Motor cables for a ceiling robot pass down through the middle of its swivel gear, whose hollow shaft spins at up to 3,000 rpm, and something has to keep the two apart. It is bonded into the turntable below, in a seat 42.1 across and 12 deep, and turns with it by 120° to each side; measured from the bottom of that seat, the spinning parts have a bore of 45 at the narrowest and end 112 up, screw heads included. The bundle is about 28 by 17 mm and must slide and twist without chafing. Plan on 40 a year, in dry purged air.

The cables must never touch the spinning bore, and they must not wear on whatever guards them. Nylon tube does both jobs: it is smooth, it insulates, and it can be bought as stock and sawn.

An outside of 42 fits the seat and leaves 1.5 mm all round in the narrowest bore. The wall is 1.5, which gives 39 inside. The bundle measures about 33 across its corners, so it has room to twist.

The length is 116, so the tube stands 4 mm above the highest spinning screw head and the cables bend away over its rim. Only 12 mm is held, but nothing pushes on the free 104 mm except the cables. The sawn ends are tumbled to take off the sharp edge.

The model, in CadQuery:

```python
"""Swivel cable tube."""

import cadquery as cq

length = 116
d, wall = 42, 1.5
bore_d = d - 2 * wall

result = cq.Workplane("XY").circle(d / 2).circle(bore_d / 2).extrude(length)
```
